- Joins three thin discs of a watch's reversing wheel for good: a steel pawl ring, an aluminium toothed wheel and an aluminium drum.
- Measured from the ring's free face, the ring reaches to 0.08 mm, the wheel to 0.33 and the drum to 0.58.
- All have 0.50 mm holes, 3.05 mm from the axis. The drum's hole opens at its far face to 0.66 mm, 0.08 mm deep.
- A fixed bridge lies only 0.10 mm beyond the drum's face. On the ring's side another wheel passes 0.22 mm away.
- Winding puts about 0.25 N·mm on the disc, shared by two rivets.
- Two per reversing wheel, two wheels per watch: 40,000 a year.

Strength isn't the question: 0.25 N·mm over two rivets at 3.05 mm is 0.04 N each, and the shank has 0.2 mm² of section. Height is. On the drum's side nothing may stand out, so the tail is spread into the countersink and ends flush at 0.58 mm. On the ring's side I allow a flat head, 0.8 mm across and 0.07 mm thick, which leaves 0.15 mm to the passing wheel. The broad head holds the thin ring down around its hole.

Once set, the shank is 0.5 mm and fills the holes, so it also keeps the discs in line.

Made with its tail already spread, the rivet couldn't go in: the tail is 0.66 mm across and the holes 0.50. So I make it with a straight shank, 0.49 mm across and 0.63 mm long under the head, which stands 0.05 mm out of the drum until it is spread. That holds the 0.119 mm³ which fills the holes and the countersink.

I choose 304 stainless steel. It is ductile enough to be headed cold and spread again, and doesn't rust in a closed case. At 40,000 a year cold heading is right: one blow upsets the head from wire of the shank's own 0.49 mm, with no chips. The head takes only 0.19 mm of wire, and the shank stays soft for spreading.

The part in CadQuery (millimetres):

```python
"""Pawl rivet, drawn as made. Setting spreads its straight shank into the holes and the drum's countersink."""

import cadquery as cq

SHANK_D = 0.49  # passes the 0.50 holes
SHANK_L = 0.63  # 0.05 more than the discs, to fill holes and countersink
PAWL_RIVET_HEAD = [(0, -0.07), (0.4, -0.07), (0.4, 0), (SHANK_D / 2, 0)]

result = (
    cq.Workplane("XZ")
    .polyline(
        PAWL_RIVET_HEAD
        + [
            (SHANK_D / 2, SHANK_L),
            (0, SHANK_L),
        ]
    )
    .close()
    .revolve(360, (0, 0, 0), (0, 1, 0))
)
```
